This part seats a pan-tilt camera head on top of a rover's mast, one a year. With the mast's centre as datum, two open 30 mm square tubes end at ±80 mm, flush with a 25 mm square crossbar between them; two M6 × 40 screws rise through the crossbar at ±25 mm into the head's 76 × 50 mm foot, whose threads are 12 mm deep. The head and its load weigh 3 kg with their centre 105 mm up and see 1 g sideways, and dust and rain should stay out of the tubes.

The crossbar is only 25 mm deep, a narrow seat for a head that rocks fore and aft. A 1 g jolt gives 30 N × 105 mm = 3.1 N m. Over a half-depth of 12.5 mm that is 250 N at the edge; a plate 40 mm deep brings it down to 155 N under the head's foot. The crossbar below still takes the 250 N, which is little for a solid bar.

I make it 190 mm long, so that the same piece also covers both tube ends. At 5 mm thick it leaves 40 − 25 − 5 = 10 mm of screw in the foot, which is enough thread without touching bottom.

It is laser-cut from aluminium 6061-T6, with 2 mm corner radii and two 6.6 mm holes, then anodised. It has no bends, so the head stands on a flat face.

The model, in CadQuery:

```python
"""Mast plate. The origin is the centre of the rover's middle axle, with y ahead and z up: the mast's centre is at y = -126, and its tubes end at z = 1462, under the plate."""

import cadquery as cq

CLEARANCE = {2.5: 2.9, 3: 3.4, 4: 4.5, 5: 5.5, 6: 6.6, 8: 9, 10: 11}  # ISO 273, medium


def both(*values):
    return [sign * value for value in values for sign in (-1, 1)]


MAST = 30
MAST_X = 80
MAST_Y = -126
MAST_TOP = 1462
MAST_PLATE_T = 5
HEAD_FOOT_X = both(25)
MAST_HEAD_SCREW_D = 6


def plate(size, at=(0, 0, 0), radius=2):
    """A flat rectangle with round corners, its underside at at."""
    return (
        cq.Workplane("XY", origin=at)
        .box(*size, centered=(True, True, False))
        .edges("|Z")
        .fillet(radius)
    )


top = (
    plate((2 * MAST_X + MAST, MAST + 10, MAST_PLATE_T), (0, MAST_Y, MAST_TOP))
    .faces(">Z")
    .workplane(origin=(0, MAST_Y, MAST_TOP + MAST_PLATE_T))
    .pushPoints([(x, 0) for x in HEAD_FOOT_X])
    .hole(CLEARANCE[MAST_HEAD_SCREW_D])
)

result = top
```
